One leg of a spraying drone also carries the battery plug, and 3,000 are needed a year. Stations run up the leg from the skid's axis. The leg butts on the 18 mm skid below and on a shoulder at station 502.9 mm above; all fittings have 18.15 mm bores. M3 bolts cross it in the plane of its lean at 21 and 135 mm, and fore and aft at 295.3, 424, 466 and 489.9 mm. It leans 20 degrees. A hard landing puts 635 N upward on its foot, and the tank's bracket at station 303 mm holds it sideways. Spray and hose water reach it every day.

The bores call for an 18 mm round, and the load settles the wall. At the bracket the lever is 303 mm x sin 20° = 104 mm, so the moment is 635 N x 104 mm = 66 N m. A 1.5 mm wall gives 223 MPa, plus 8 MPa from the push along the leg. Aluminium 6061-T6 yields at about 275 MPa. A 1 mm wall would reach 307 MPa and bend.

The tube is sawn to 493.9 mm, from station 9, where it meets the skid. All six cross holes are 3.2 mm and drilled in one jig, which keeps their two directions true. The hole beside the bracket runs fore and aft, where bending stress is least. The one at 135 mm cuts the stressed sides, but the moment there is less than half. Anodising protects the surface.

CAD program (CadQuery, mm):

```python
"""Plug leg."""

import math
import cadquery as cq

ARM_Z = 532.0
BODY_BOTTOM = -36.0
LEG_D = 18.0
LEG_WALL = 1.5
BOLT_HOLE = 3.2
SKID_Z = 15.0
SPLAY = 20.0
BRACE_AT, HOLDER_AT = 135.0, 445.0
SEAT_AT = (ARM_Z + BODY_BOTTOM - SKID_Z) / math.cos(math.radians(SPLAY))
TEE_BOLT = 21.0
TEE_FLOOR = LEG_D / 2  # the branch tube butts on the run
SEAT_FLOOR = 9.0
SEAT_PIN = 22.0
LEDGE_Z = 300.0
BRACKET_PIN = -8.0
BRACKET_AT = (LEDGE_Z - SKID_Z) / math.cos(math.radians(SPLAY))
HOLDER_BOLT = 21.0
X, Y = "YZ", "XZ"  # workplanes square to each hole direction
SIDES = (1, -1)


def leg_tube(wall, start, end, holes):
    """An 18 mm tube along Z with cross holes, each a station and a direction."""
    tube = (
        cq.Workplane("XY")
        .workplane(offset=start)
        .circle(LEG_D / 2)
        .circle(LEG_D / 2 - wall)
        .extrude(end - start)
    )
    for z, way in holes:
        tube = tube.cut(cq.Workplane(way).center(0, z).circle(BOLT_HOLE / 2).extrude(LEG_D, both=True))
    return tube


LEG_HOLES = [(TEE_BOLT, X), (BRACE_AT, X), (BRACKET_AT + BRACKET_PIN, Y), (SEAT_AT - SEAT_PIN, Y)]

result = leg_tube(
    LEG_WALL, TEE_FLOOR, SEAT_AT - SEAT_FLOOR, LEG_HOLES + [(HOLDER_AT + s * HOLDER_BOLT, Y) for s in SIDES]
)
```
